We need a replaceable gripping pad for the right side of a bottle neck gripper. Take the neck's centre as datum, with x to the right, y towards the carousel and z towards the bottle's body.

The neck is 26 mm in diameter. Next to it, the 33 mm support ring has its body side at z = 8.5; the bead beyond is 28 mm and must stay free. A 0.5 kg bottle has to hang safely either way up. The grip is at most 40 N and must not mark PET.

The pad's arm pivots about a z axis at (24, 55) and opens by 9°; a second pad opens equally on the other side. The ring must then pass between them, moving along y.

A steel holder offers a seat at z = −3.5 and a back at x = 19.5, with M3 screws from below at (16.4, ±11.5). Hot water and disinfectant, up to 85 °C. 300 a year.

Holding 0.5 kg by friction would depend on a wet neck, so the pad holds the support ring instead. A groove 2.5 mm high and 33.4 mm in diameter takes the ring, with a face on either side of it. Chamfers of 1 mm lead the ring in.

The lip beyond the groove grips the neck on a 13 mm radius. Its land is 1.5 mm high and the arc spans 15.9 mm, so 40 N gives 40/(15.9 × 1.5) = 1.7 MPa. A 28.4 mm bore keeps the bead free.

The arc runs out in straight flanks to tips at x = 6.7, y = ±12.6. They guide the neck in, and at 9° the two pads' tips stand 35 mm apart for the 33 mm ring.

The pad is milled from PPSU, which is softer than steel on the neck and bears the hot wash. Two blind M3 threads from below leave the gripping side plain.

The model, in CadQuery:

```python
"""Right jaw pad."""

import math
import cadquery as cq

PITCH = {3: 0.5, 4: 0.7, 5: 0.8, 6: 1.0}
NECK_D = 26
RING_D = 33
BEAD_D = 28
FINISH_ROOM = BEAD_D + 0.4  # only the lips grip: bead and thread stand free in the pads and the holders
HOLD_IN = 13.2
HOLD_STEP = 19.5
JAW_HALF = 16.5
JAW_TOP = 11
JAW_SEAT = -3.5
PAD_SCREW = (16.4, 11.5)
PAD_THREAD, PAD_DRILL = 7, 8.5
PAD_TIP, PAD_TIP_R = (6.7, 12.6), 0.4
RING_Z, RING_T, RING_PLAY = 6, 2.5, 0.4
RING_LEAD = 1  # both edges of the groove are chamfered out to the tips, and lead the ring in


def sin(degrees):
    return math.sin(math.radians(degrees))


def cos(degrees):
    return math.cos(math.radians(degrees))


def rounded(corners):
    """A polygon of corners (x, y, radius)."""
    sketch = cq.Sketch().polygon([c[:2] for c in [*corners, corners[0]]])
    for x, y, radius in corners:
        if radius:
            corner = cq.selectors.NearestToPointSelector((x, y, 0))
            sketch = sketch.reset().vertices(corner).fillet(radius)
    return sketch.reset()


def pad_screws(side):
    return [(side * PAD_SCREW[0], y) for y in (-PAD_SCREW[1], PAD_SCREW[1])]


FLANK = math.degrees(math.atan2(*PAD_TIP[::-1]) - math.acos(NECK_D / 2 / math.hypot(*PAD_TIP)))  # where the neck's arc ends


def pad_outline(side, rear):
    """The neck's arc runs out in straight flanks to two tips; rear: the corners behind the rear tip."""
    x, y = PAD_TIP
    r = NECK_D / 2
    return rounded([(side * HOLD_STEP, -JAW_HALF, 0), (side * HOLD_IN, -JAW_HALF, 1), (side * x, -y, PAD_TIP_R), (side * r / cos(FLANK), 0, r), (side * x, y, PAD_TIP_R), *rear])


def lead_outline(side):
    """The foot of the lip's chamfer, along the arc and both flanks."""
    r = NECK_D / 2 + RING_LEAD
    return rounded([(0, -side * r / sin(FLANK), 0), (side * r / cos(FLANK), 0, r), (0, side * r / sin(FLANK), 0)])


RIGHT_PAD_REAR = [(HOLD_IN, JAW_HALF, 1), (HOLD_STEP, JAW_HALF, 0)]
side = 1
rear = RIGHT_PAD_REAR

seat = cq.Workplane("XY", origin=(0, 0, JAW_SEAT))
pad = seat.placeSketch(pad_outline(side, rear)).extrude(JAW_TOP - JAW_SEAT)

# groove for the support ring
groove = (
    cq.Workplane("XZ")
    .polyline([
        (0, JAW_SEAT),
        (FINISH_ROOM / 2, JAW_SEAT),
        (FINISH_ROOM / 2, RING_Z - RING_LEAD),
        (FINISH_ROOM / 2 + RING_LEAD, RING_Z),
        ((RING_D + RING_PLAY) / 2, RING_Z),
        ((RING_D + RING_PLAY) / 2, RING_Z + RING_T),
        (0, RING_Z + RING_T),
    ])
    .close()
    .revolve(360, (0, 0, 0), (0, 1, 0))
)
lead = (
    cq.Workplane("XY", origin=(0, 0, RING_Z + RING_T))
    .placeSketch(lead_outline(side))
    .extrude(2 * RING_LEAD, taper=45)
)
threads = seat.pushPoints(pad_screws(side)).circle(3 / 2).extrude(PAD_THREAD)
drills = seat.pushPoints(pad_screws(side)).circle((3 - PITCH[3]) / 2).extrude(PAD_DRILL)

result = pad.cut(groove).cut(lead).cut(threads).cut(drills)
```
